From a flat LED that shines 7 mm across, this part must form a beam of 30 to 45 degrees inside a tube bored to 23.6 mm. Taking its front face as datum, the LED's light surface lies 11 mm behind it; a holder's centring recess, tapering from 11.6 to 10.6 mm across, runs from 9.9 mm to its floor at 10.5 mm, and a soft ring, 20 mm inside and 23 mm outside, presses on the front to keep the part in that recess. It runs at about 60 °C, and 20,000 are needed a year.

A plain lens this close to the LED would miss the light that leaves sideways. I use a total internal reflection lens: a dome in the middle bends the forward rays, and a curved bowl round it turns the wide ones forward.

- **Material:** clear polycarbonate, which stands 60 °C, moulded in a polished tool.
- **Bowl:** 21.2 mm across at the front, narrowing to a 10.4 mm nose with a flank radius of 50 mm. The nose drops into the holder's recess and centres the lens on the LED.
- **Rim:** 23.2 mm across and 1.2 mm thick. The soft ring presses here, and the tube leaves 0.2 mm a side.
- **Middle:** the front is sunk by 3 mm, so the dome is 3.5 mm thick instead of 6.5 mm and cools sooner in the tool.

Every surface opens along the axis, so two tool halves are enough. The gate sits on a flat sunk 0.5 mm into the rim, where its mark cannot touch the tube.

CAD program (CadQuery, mm):

```python
"""Lens. Total internal reflection lens: the bowl turns wide rays forward, the dome the middle ones."""

import cadquery as cq

GATE_SINK = 0.5  # the lens is gated on a flat, sunk so far that the vestige stays inside its outline
LENS_D, LENS_H, LENS_RIM, LENS_NOSE = 23.2, 10.5, 1.2, 10.4
BOWL_D, BOWL_R = 21.2, 50  # the lens's bowl, across its top and the radius of its flank, for a beam of about 36 degrees

rim, nose = LENS_D / 2, LENS_NOSE / 2
dome_r = ((nose - 1.3) ** 2 + 1.5**2) / (2 * 1.5)  # dome centred on the axis, 1.5 high

lens = (
    cq.Workplane("XZ")
    .moveTo(0, 3)
    .lineTo(5, 3)
    .lineTo(5.6, 0)
    .lineTo(rim, 0)
    .lineTo(rim, LENS_RIM)
    .lineTo(BOWL_D / 2, LENS_RIM)
    .radiusArc((nose, LENS_H), -BOWL_R)
    .lineTo(nose - 0.9, LENS_H)
    .lineTo(nose - 1.3, 5)
    .radiusArc((0, 6.5), -dome_r)
    .close()
    .revolve(360, (0, 0), (0, 1))
)

# flat for the gate
gate = cq.Workplane("YZ", origin=(rim - GATE_SINK, 0, 0)).rect(LENS_D, 3 * LENS_H).extrude(5)
result = lens.cut(gate)
```
